This part carries the silicone sealing ring of a vacuum lifting cup and hangs from the machine's holder. Depths run down from its top face, diameters about its centre.

- Holder: male G1/2 at the centre, thread up to 12 mm long, sealing washer 29 mm across.
- Second port: G1/4 female, right through, 36 mm off centre.
- Ring, as fitted: its collar needs a 163 mm rim. Its bead covers everything outside 133 mm, from 1.5 mm deep. A hook under the bead fills 133 to 141.6 mm, down to 9.5 mm. Its floor lies 14.5 mm deep, rising to 13 mm inside 54 mm. Its hub, 43 mm outside as moulded, reaches up to 10 mm deep; the 23.8 mm bore must grip by 1.2 mm.

The pull is 1,870 N, at worst all at the rim. Users stretch the ring on by hand from below. Sheets reach 130 °C. Keep it under 0.8 kg. We make 1,500 a year; our lathe cannot groove a face.

The mass limit rules out steel: this shape weighs 0.70 kg in aluminium 6061-T6 and 2.0 kg in steel.

It starts as a sawn slice of bar. The step, rim, spot face and bore are turned in one chucking, so they run true to each other. The ring grooves are milled, since the lathe cannot cut them.

The hook groove is 4.5 mm wide and 8.5 mm deep, which leaves 0.2 mm beside the hook and 0.5 mm below it. The hub groove, 45 mm across and 5 mm deep, leaves air room round the hub and forms the 25 mm boss it grips. A 3 mm radius on the rim's lower edge leads the ring on.

The spot face is 32 mm across and 1 mm deep, leaving 13.5 mm for the holder's thread.

The highest bending stress is beside the boss, where 8.5 mm remains: 1,870 × 69 / (π × 25) = 1,640 N mm per mm, and 6 × 1,640 / 8.5² = 136 MPa. The alloy yields at about 240 MPa.

CAD program (FreeCAD, mm):

```python
"""Support plate.

Heights run up from the edge of the ring's free lip: the top face is at z = 25, the underside at z = 10.5.
"""

import FreeCAD as App
import Part
from FreeCAD import Vector

stroke = 7.5  # the lip's, until the sheet lands on the pads under the ring's floor
pad_h = 1.5
floor_t = 1.5
plate_t = 14.5
floor_z = stroke + pad_h
plate_z = floor_z + floor_t
top_z = plate_z + plate_t
vacuum_d = 20.955
spot_d, spot_depth = 32, 1
port_d = 13.157
port_y = 36
plate_d = 163  # it fills the collar and backs the lip's root
face_d = 133  # the bare top face
edge_break = 0.5
step_depth = 1.5  # seat of the ring's bead
hook_groove_w, hook_groove_depth = 4.5, 8.5  # in the step, round the top face: the bead's hook hangs in it
rim_r, rim_lead_r = 2.5, 3  # the rim's upper edge, and the lower one that leads the ring on
score_d, score_depth = 139, 1
dish_d, dish_depth = 57, 1.5
hub_groove_d, hub_groove_depth = 45, 5  # room for the rubber hub, depth
boss_d = 25
step_z = top_z - step_depth
hook_groove_d = face_d + 2 * hook_groove_w


def half_section(*corners):
    """A face to revolve about z, through (radius, height) corners."""
    points = [Vector(r, 0, z) for r, z in corners]
    return Part.Face(Part.makePolygon(points + points[:1]))


spot_z, dish_z, hub_floor_z, hook_floor_z = top_z - spot_depth, plate_z + dish_depth, plate_z + hub_groove_depth, step_z - hook_groove_depth
plate = half_section(
    # Threaded boss, hub groove and dish
    (vacuum_d / 2, plate_z + edge_break),
    (vacuum_d / 2 + edge_break, plate_z),
    (boss_d / 2 - edge_break, plate_z),
    (boss_d / 2, plate_z + edge_break),
    (boss_d / 2, hub_floor_z),
    (hub_groove_d / 2, hub_floor_z),
    (hub_groove_d / 2, dish_z + edge_break),
    (hub_groove_d / 2 + edge_break, dish_z),
    (dish_d / 2 - dish_depth, dish_z),
    (dish_d / 2, plate_z),
    # V-groove
    (score_d / 2 - score_depth, plate_z),
    (score_d / 2, plate_z + score_depth),
    (score_d / 2 + score_depth, plate_z),
    # Rim, step and hook groove
    (plate_d / 2, plate_z),
    (plate_d / 2, step_z),
    (hook_groove_d / 2 + edge_break, step_z),
    (hook_groove_d / 2, step_z - edge_break),
    (hook_groove_d / 2, hook_floor_z),
    (face_d / 2, hook_floor_z),
    (face_d / 2, top_z - edge_break),
    (face_d / 2 - edge_break, top_z),
    # Spot face and the thread's mouth
    (spot_d / 2 + spot_depth, top_z),
    (spot_d / 2, spot_z),
    (vacuum_d / 2 + edge_break, spot_z),
    (vacuum_d / 2, spot_z - edge_break),
).revolve(Vector(0, 0, 0), Vector(0, 0, 1), 360)

for z, radius in ((plate_z, rim_lead_r), (step_z, rim_r)):
    rim = [
        e for e in plate.Edges
        if isinstance(e.Curve, Part.Circle)
        and abs(e.Curve.Radius - plate_d / 2) < 1e-4
        and abs(e.Curve.Center.z - z) < 1e-4
    ]
    plate = plate.makeFillet(radius, rim)

# Auxiliary port, countersunk from both faces
sink_r = port_d / 2 + edge_break
plate = plate.cut([
    Part.makeCylinder(port_d / 2, plate_t, Vector(0, port_y, plate_z)),
    Part.makeCone(sink_r, 0, sink_r, Vector(0, port_y, top_z), Vector(0, 0, -1)),
    Part.makeCone(sink_r, 0, sink_r, Vector(0, port_y, plate_z), Vector(0, 0, 1)),
])

result = plate
Part.show(result)
```
